The sheet hood of a sack gripper hangs under an upright air cylinder, and the hood's thin top needs reinforcing where the two are screwed together.

- The hood's top is 4 mm steel, flat over 216 × 402 mm. Along the two long sides it bends down.
- The cylinder stands on it at the centre. A round nose, 45 mm across and 6 mm long, points down through the hood, with a 30 mm piston rod in it.
- Four M10 × 25 screws come from below into the cylinder, on an 84 mm square. They need at least 12 mm of thread.
- If the jaws jam while opening, the cylinder pulls away from the hood with 4.7 kN.
- The reinforcement lies against the underside of the hood.
- 200 a year.

The pull enters at four screws and has to spread through 4 mm sheet to the bends, 66 mm further out. Half of it on one screw row gives 2.35 kN × 66 mm = 155 N m. A 6 mm plate welded under the sheet makes 10 mm together. If the cylinder's end lends no stiffness, the moment stays the same between the two screw rows, and the weakest section is through the centre hole. Across 160 mm, less the 45.5 mm hole, the stress is about 81 MPa, so S235 is enough.

It is laser-cut, 204 × 160 mm. The 204 mm stops 6 mm short of each bend, which leaves a flat strip for the weld. The corners have a 20 mm radius, so the weld runs round without a sharp end.

The centre hole is 45.5 mm for the nose, which reaches 2 mm into the plate. The four 11 mm holes match the screws. Through 10 mm of steel, an M10 × 25 still has 15 mm of thread.

CAD program (build123d, mm):

```python
"""Doubler."""

from build123d import *

TIE_PITCH = 84
NOSE_D = 45
HOOD_FLAT = 108
HOOD_HOLE = NOSE_D + 0.5
DOUBLER = (2 * HOOD_FLAT - 12, 160, 6)


def square_pattern(pitch):
    return [(sx * pitch / 2, sy * pitch / 2) for sx, sy in ((-1, -1), (1, -1), (1, 1), (-1, 1))]


TIE_HOLES = square_pattern(TIE_PITCH)


def cylinder_holes():
    """For the cylinder's nose, and four M10 on its 84 mm square."""
    with BuildSketch() as holes:
        Circle(HOOD_HOLE / 2)
        with Locations(*TIE_HOLES):
            Circle(11 / 2)
    return holes.sketch


with BuildPart() as doubler:
    with BuildSketch():
        RectangleRounded(*DOUBLER[:2], 20)
        add(cylinder_holes(), mode=Mode.SUBTRACT)
    extrude(amount=DOUBLER[2])

result = doubler.part
```
